- Keeps a belt drum central between the two cheeks of its housing; one sits on each side.
- Datum: the drum's middle plane.
- Slips over a fixed axle of 24.98 mm.
- The bearing's face is at 41 mm, the cheek's at 46 mm.
- The bearing's inner ring stands still and is 33.6 mm across. The outer ring begins just outside it and turns.
- The cheek has a slot 25.2 mm high, along which the axle is shifted to tension the belt.
- Only the belt's sideways drift loads it.
- Dry indoor air. The product takes 36 a year.

Everything happens in a 5 mm gap. The ring is 4.8 mm long, which leaves 0.2 mm so that axle, drum and spacers can be put together by hand.

The outside diameter is the real choice. At 32 mm it bears on the still inner ring and stays clear of the turning outer one. It also overlaps the cheek by 3.4 mm above and below the slot, so it cannot sink in wherever the axle is set. The bore of 25.2 mm slides freely on the axle.

The load is small, so mild steel will do. The ring is turned, parted off and faced, then zinc plated against rust.

CAD program (FreeCAD, mm):

```python
"""Idler spacer. z = 0 is its end on the bearing, 41 from the drum's middle plane; z points out to the cheek."""

import FreeCAD as App
import Part
from FreeCAD import Vector

BEARING_6205 = (25, 52, 15)
POCKET_HALF = 46
PULLEY_WIDE = 82

length = POCKET_HALF - PULLEY_WIDE / 2 - 0.2
spacer = Part.makeCylinder(16, length)
hole = Part.makeCylinder(BEARING_6205[0] / 2 + 0.1, length + 2, Vector(0, 0, -1))
spacer = spacer.cut(hole)

result = spacer
Part.show(result)
```
